Two of these strips seal the top and bottom of a cleanroom door against a flat steel rim. Two upright strips complete the loop.

- The door's back plate stops 4 mm from the rim when latched.
- The uprights' facing edges are 866.5 mm apart, and the corners must close without a gap.
- Measured from the door's mid-height, the rim is flat from 432 to 453 mm, and the back plate ends at 452.5 mm. A row of screw heads on the back plate, 2.2 mm high, reaches out to 440.8 mm.
- The whole loop is 3.53 m long and may push the door back with 320 N at most, because people latch it by hand.
- It must still touch if the door moves out by 0.8 mm.
- Pressure across the seal is up to 20 Pa. It is wiped with isopropanol and has to be replaceable on site.

We use 800 strips a year.

Low force matters more than pressure here, since 20 Pa is almost nothing for a seal. I take extra-soft urethane foam with a closed skin, which wipes clean and pushes back with 6 to 10 kPa when squeezed by a third.

The section is 8 mm wide and 6 mm thick. In the 4 mm gap it is squeezed by 2 mm, so a door that moves out 0.8 mm still leaves 1.2 mm. At 10 kPa the 3.53 m loop pushes with 283 N (3,533 x 8 x 0.01). A 10 mm strip would reach 353 N and exceed the limit.

The strip is plain and rectangular, cut square from self-adhesive stock to 866.5 mm. It butts between the uprights, where its ends are bonded. The 8 mm width fits the 11.7 mm between the screw heads and the edge of the back plate. Stuck on from 442 to 450 mm, it has 1.2 mm to spare toward the heads and 2.5 mm toward the edge for placing errors, and a worn strip peels off without tools.

The model, in build123d:

```python
"""Rail gasket."""

from build123d import *

SIZE = 914
WALL = 2
HALF = SIZE / 2
FLAT = HALF - 2 * WALL
DOOR_W = 890
DOOR_X = -10
GASKET_W = 8
GASKET = 6
RETAINER_W = DOOR_W - 5
GASKET_OUT, GASKET_RIGHT = FLAT - 3, DOOR_X + RETAINER_W / 2  # its outer edge on three sides, and at the latches
length = GASKET_OUT + GASKET_RIGHT - 2 * GASKET_W
width = GASKET_W
t = GASKET

with BuildPart() as strip:
    Box(length, width, t)

result = strip.part
```
